- Carries a whip antenna beside the crossbar of a small boat's antenna arch.
- Datum: crossbar's axis at the boat's centreline.
- Crossbar: box tube 40 mm deep fore and aft, 20 mm high. Its aft face is free, with two M5 through-holes 146 and 172 mm to port. It ends 184 mm to port at a mitre, where a leg is welded on with its aft face flush.
- Antenna: 25 mm across, 305 mm long, 0.15 kg, upright, 210 mm to port and 30 mm aft of that face, its seat 62 mm above the axis. M16 neck with a nut; plug and neck hang 46 mm below the seat.
- Hands will grab it: 30 N at the tip, any direction.
- Salt spray and sun.
- 30 a year.

The antenna stands outboard of both bolts, so a pull at its tip twists the arm between them. The tip is about 360 mm above that arm: 30 N gives 10.8 N m. In a section 34 x 5 mm that is about 42 MPa of shear. A 3 mm sheet would reach about 112, roughly where 5052-H32 yields, so it is 5 mm.

One laser-cut blank with a single fold does the job. An upright web, 48 mm wide, stands in the plane of the crossbar's aft face, and a shelf 48 mm long folds aft at the top with a 16.5 mm hole for the neck. The inside bend radius is 7.5 mm, one and a half times the thickness, to avoid cracks.

A toe runs inboard from the web to both bolts, and a sloping gusset deepens it where the twist passes through. The web starts 180 mm to port and so lies over the leg's weld, whose bead would hold it off the crossbar: the bead must be ground flush on the aft face before painting. The plug hangs freely behind the web. Powder coating protects it from salt, but draws thin on sharp edges, so all edges are broken by 0.5 mm before coating. The shelf's corners lie just under a hand that grabs the antenna, and square ones could cut it: all free corners are rounded to 5 mm in the blank.

The part in build123d (millimetres):

```python
"""Port bracket."""

from build123d import *

CLEAR = {3: 3.4, 4: 4.5, 5: 5.5, 6: 6.6, 8: 9}  # clearance holes by thread
WALL = 3.5
THROUGH_HOLE = 16.5
TUBE_H = 20
BRACKET_T, BRACKET_R, BRACKET_X, BRACKET_W, BRACKET_H, SHELF_L, TOE_X, GUSSET = 5, 7.5, 180, 48, 62, 48, 136, 14
BRACKET_BOLTS = (146, 172)
WHIP_X = 210
WHIP_OFF = 30
CORNER_R = 5  # the blank's free corners; all edges are broken by 0.5 before coating, which isn't drawn


def bore(places, d, depth=2 * WALL):
    """Drills the piece being built along each place's z, depth to either side of it."""
    with Locations(*places):
        Cylinder(d / 2, 2 * depth, mode=Mode.SUBTRACT)


def bracket_toe():
    """Corners of the toe that is bolted to the crossbar, with its gusset."""
    return [(BRACKET_X, TUBE_H / 2 + GUSSET), (BRACKET_X - 2 * GUSSET, TUBE_H / 2), (TOE_X, TUBE_H / 2), (TOE_X, -TUBE_H / 2)]


def make_starboard_bracket():
    """The web lies on the crossbar's aft face, at y = 0; the shelf is folded aft."""
    t, low = BRACKET_T, -TUBE_H / 2
    with BuildPart() as bracket:
        with BuildSketch(Plane.YZ.offset(BRACKET_X)) as profile:
            Polygon((0, low), (0, BRACKET_H), (-SHELF_L, BRACKET_H), (-SHELF_L, BRACKET_H - t), (-t, BRACKET_H - t), (-t, low), align=None)
            fillet(profile.vertices().sort_by_distance((0, BRACKET_H))[0], BRACKET_R + t)
            fillet(profile.vertices().sort_by_distance((-t, BRACKET_H - t))[0], BRACKET_R)
        extrude(amount=BRACKET_W, dir=(1, 0, 0))
        with BuildSketch(Plane.XZ):
            Polygon(*bracket_toe(), (BRACKET_X, low), align=None)
        extrude(amount=t, dir=(0, -1, 0))
        end = BRACKET_X + BRACKET_W
        corners = [(BRACKET_X, -SHELF_L, BRACKET_H - t / 2), (end, -SHELF_L, BRACKET_H - t / 2),  # shelf
                   (TOE_X, -t / 2, TUBE_H / 2), (TOE_X, -t / 2, low), (end, -t / 2, low)]  # toe, and foot of the web
        fillet([bracket.edges().sort_by_distance(corner)[0] for corner in corners], CORNER_R)
        bore([Pos(WHIP_X, -WHIP_OFF, BRACKET_H)], THROUGH_HOLE)  # for the antenna's neck
        bore([Pos(x, 0, 0) * Rot(90, 0, 0) for x in BRACKET_BOLTS], CLEAR[5])
    return bracket.part


shape = make_starboard_bracket()

with BuildPart() as other_hand:
    add(shape)
    mirror(about=Plane.YZ, mode=Mode.REPLACE)

result = other_hand.part
```
